- Function: one of two fixed upright guides in which the inner frame of a stacker's mast runs.
- Datums: the floor and the truck's middle plane.
- Rollers: Ø88.4 and 30 mm wide on the inner frame, from 312 to 342 mm off the middle. Their centres travel from 95 to 1,982 mm above the floor and stay 337 mm apart.
- A side pad on each roller needs a smooth upright face at 344 mm.
- The inner frame's own rail ends at 310 mm.
- When lowered, the inner frame's head comes to rest on this part at 2,030 mm.
- Four cross ties, cut to fit round the part, hold it at 250, 680, 1,560 and 1,815 mm.
- Load: 19 kN per roller, fore and aft, in opposite directions; 250,000 lifts.
- 400 a year.

A roller that pushes both ways needs two tracks, and its pad a third face. That is a channel, open toward the middle. I saw it from S355 channel to 1,995 mm, from 35 mm above the floor up to the height at which the inner frame's head lands.

Inside it is 89 mm wide, so the roller has 0.6 mm of play. The walls are 16 mm, which makes it 121 mm deep overall. The roller presses on the flange about 17 mm from the web. If that force spreads at 45° over 34 mm of flange, the stress is 19,000 × 17 / 1,451 = 223 MPa. A 10 mm flange would see about 570 MPa and yield.

As a beam the rail has room to spare: 19 kN × 337 mm = 6.4 kN m on 83,100 mm³ is 77 MPa.

The flanges are 46 mm high over the web's back and end 4 mm short of the inner frame's rail. No holes weaken the section, since the ties reach round it.

The part in FreeCAD (millimetres):

```python
"""Outer rail. z = 0 is its foot, 35 mm above the floor; y = 0 is the web's back, 360 mm off the truck's middle plane, and y points toward that plane."""

import FreeCAD as App
import Part
from FreeCAD import Vector


def both(*half):
    """Corners or spots of the right half, followed by their mirror images."""
    return [*half, *[(-c[0], *c[1:]) for c in reversed(half) if c[0]]]


MAST_TOP = 2030
RAIL = (121, 46, 16)
OUTER_FOOT = 35


def outline(*corners):
    """A face through corners (x, y)."""
    points = [Vector(x, y, 0) for x, y in corners]
    return Part.Face(Part.makePolygon(points + points[:1]))


foot = OUTER_FOOT

w, h, wall = RAIL
profile = outline(*both((w / 2, 0), (w / 2, h), (w / 2 - wall, h), (w / 2 - wall, wall)))
rail = profile.extrude(Vector(0, 0, MAST_TOP - foot))

result = rail
Part.show(result)
```
